We need the floor of a cart that carries a painting robot's arm, 330 kg in all. Datum: its centre, x rearward.

On top:
- closed column, 180 square, at (−345, 0); it must drain
- 50 mm posts at x −400, 40 and 400, y ±323.5
- paint pot on two pins with 8 mm shanks, at (−150, 277.5) and (−272.5, 288.2)
- 19 mm exhaust hose, passing down at (150, −215)

Below:
- castor pads 100 × 80 at (±305, ±300)
- 59 kg of ballast on M10 screws at x 135 and 335, y ±140
- skirts on M5 screws at x 0 and ±160, y ±328, and at x ±423, y ±50, ±170 and ±290

Sheet panels stand round it, 897 × 697 mm inside, with 23.5 mm corner radii. The arm puts 720 N m into the column, in any direction. Solvent mist settles everywhere. 150 a year.

Everything on the cart meets here, so one stiff plate is simpler than a welded grid. The column's moment is its main load. The column's front wall stands only 11 mm from the plate's edge, so a fore-and-aft moment finds no plate ahead of it. If all 720 N m goes out rearward through a strip as wide as the column, 15 mm gives 720,000 / (180 × 15² / 6) = 107 MPa, under half of S235's 235.

That thickness also takes the M5 and M10 threads directly, without nuts. Its 73 kg lies low, where weight steadies the cart.

The laser cuts the outline: 892 × 696 mm with 23 mm corners, which leaves 2.5 mm to the end panels and 0.5 mm to the sides. A 20 mm hole drains and vents the column, and a 50 mm hole passes the hose with room round it. The pin holes are reamed 0.02 mm under the shanks for a press fit. The cut edges get a 0.5 mm chamfer from both sides, so that the coating holds on them.

CAD program (OpenSCAD, mm):

```openscad
// Chassis.

$fn = 96;

ARM_X = -345;
PIN_PRESS = 0.02;
CART_L = 900;
CORNER = 25;
SKIN = 1.5;
CART_W = 700;
CHASSIS_T = 15;
FRAME_Y = CART_W / 2 - SKIN;
CHASSIS = [CART_L - 8, 2 * FRAME_Y - 1];  // its outline
CHASSIS_R = CORNER - 2;
CHASSIS_EDGE = 0.5;  // the chamfer of its cut edges
DRAIN_D = 20;  // the hole under the column
SKIRT_L = 880;
SKIRT_W = 690;
BALLAST_X = 235;
BALLAST_SCREWS = [200, 280];
POT_AT = [-215, 240];
POT_PIN_SHANK = 8;
POT_PIN_R = 75;
POT_PIN_ANGLES = [30, 140];
EXHAUST_AT = [150, -215];  // hole for the exhaust hose
EXHAUST_D = 50;
eps = 0.01;

module outline(inset = 0) {
    offset(r = CHASSIS_R - inset)
        square(CHASSIS - 2 * [CHASSIS_R, CHASSIS_R], center = true);
}

module plate() {
    hull() {
        linear_extrude(CHASSIS_T) outline(CHASSIS_EDGE);
        translate([0, 0, CHASSIS_EDGE])
            linear_extrude(CHASSIS_T - 2 * CHASSIS_EDGE) outline();
    }
}

module plain(d) {
    translate([0, 0, -1]) cylinder(d = d, h = CHASSIS_T + 2);
}

// A through hole with both rims chamfered.
module chamfered_hole(d) {
    r = d / 2;
    rim = r + CHASSIS_EDGE + eps;
    rotate_extrude()
        polygon([
            [0, -eps], [rim, -eps], [r, CHASSIS_EDGE],
            [r, CHASSIS_T - CHASSIS_EDGE], [rim, CHASSIS_T + eps], [0, CHASSIS_T + eps]
        ]);
}

// Of the skirt on the -y side; the other skirt has the same, turned half round.
module skirt_screws() {
    x = SKIRT_L / 2 - 17;
    y = SKIRT_W / 2 - 17;
    for (along = [-160, 0, 160])
        translate([along, -y, 0]) plain(5);
    for (end = [-x, x], across = [-50, -170, 38 - y])
        translate([end, across, 0]) plain(5);
}

module pot_pins() {
    translate(POT_AT)
        for (angle = POT_PIN_ANGLES)
            rotate(angle) translate([POT_PIN_R, 0, 0]) plain(POT_PIN_SHANK - PIN_PRESS);
}

module ballast_screws() {
    for (x = [-0.5, 0.5] * BALLAST_SCREWS[0], y = [-0.5, 0.5] * BALLAST_SCREWS[1])
        translate([BALLAST_X + x, y, 0]) plain(10);
}

difference() {
    plate();
    translate([ARM_X, 0, 0]) chamfered_hole(DRAIN_D);  // drains and vents the column
    translate(EXHAUST_AT) chamfered_hole(EXHAUST_D);
    for (turn = [0, 180]) rotate(turn) skirt_screws();
    pot_pins();
    ballast_screws();
}
```
